A 100 W servo motor, 0.96 N m at peak and up to 4,800 rpm, drives a 72-tooth wheel at 3.6:1 through a 3GT belt 9 mm wide, and needs its pulley. Measured from the free end of the 8 mm shaft, the belt runs from 7.5 to 16.5 mm, the motor's mounting plate begins at 20 mm, and a flat 0.5 mm deep runs along the shaft's first 19 mm. The large wheel has flanges that guide the belt; the drive sits in a closed, dry arm, and 300 are needed yearly.

The ratio fixes the teeth: 72 / 3.6 = 20. I turn the pulley from aluminium bar that already has the 3GT grooves, so nobody cuts teeth, and ream it to 8 mm. About 4 mm of metal remains between bore and groove.

It is 19 mm long, flush with the shaft's end and 1 mm short of the motor plate. It needs no flanges, since the large wheel guides the belt.

One M4 set screw presses on the shaft's flat. Its centre is 3.8 mm from the end, so the thread stops 1.7 mm before the belt. A 5 mm screw stays below the tooth tips.

At peak the belt pulls 0.96 / 0.00955 = 100 N. That is spread over about seven teeth in mesh.

The model, in CadQuery:

```python
"""J4 motor pulley."""

import math
import cadquery as cq

SERVO_40 = dict(side=40, pilot=30, pilot_h=2.5, pcd=46, screws=2, screw=4, ear=7, shaft=8, reach=25)
J4_PITCH = 3
J4_TEETH = ((20, 72), (18, 72))
PITCH_LINE = {3: 0.38, 5: 0.57}
BELT_GROOVE = {3: (1.14, 0.85, 0.3), 5: (2.2, 1.55, 0.4)}  # for 3GT and HTD 5M belts: depth, radius of the root and of the tips
J4_DRIVER_H = 19
J4_SET_Z = 3.8


def pulley_od(pitch, teeth):
    return teeth * pitch / math.pi - 2 * PITCH_LINE[pitch]


def polar(r, angle):
    return cq.Vector(r * math.cos(angle), r * math.sin(angle), 0)


def pulley_bar(pitch, teeth):
    """Section of a toothed pulley bar."""
    (depth, root, tip), rim = BELT_GROOVE[pitch], pulley_od(pitch, teeth) / 2
    root_r, tip_r = rim - depth + root, rim - tip  # where the arcs of roots and tips are centred
    swing = math.acos((root_r**2 + tip_r**2 - (root + tip) ** 2) / (2 * root_r * tip_r))
    step = 2 * math.pi / teeth

    section = cq.Workplane("XY").moveTo(*polar(rim, swing - step / 2).toTuple()[:2])
    for i in range(teeth):
        land = i * step
        groove = land + step / 2
        centre = polar(root_r, groove)
        first, last = [
            centre + (polar(tip_r, groove + turn) - centre) * (root / (root + tip))
            for turn in (-swing, swing)
        ]
        section = (
            section.threePointArc(polar(rim, land), polar(rim, groove - swing))
            .tangentArcPoint(first, relative=False)
            .threePointArc(polar(rim - depth, groove), last)
            .tangentArcPoint(polar(rim, groove + swing), relative=False)
        )
    return section.close()


def motor_pulley(shaft, length, pitch, teeth, screw_z):
    bore = cq.Workplane("XY").circle(shaft / 2).extrude(length)
    set_screw = (
        cq.Workplane("YZ", origin=(0, 0, screw_z))
        .circle(4 / 2)
        .extrude(pulley_od(pitch, teeth) / 2 + 1)
    )
    return pulley_bar(pitch, teeth).extrude(length).cut(bore).cut(set_screw)


result = motor_pulley(SERVO_40["shaft"], J4_DRIVER_H, J4_PITCH, J4_TEETH[0][0], J4_SET_Z)
```
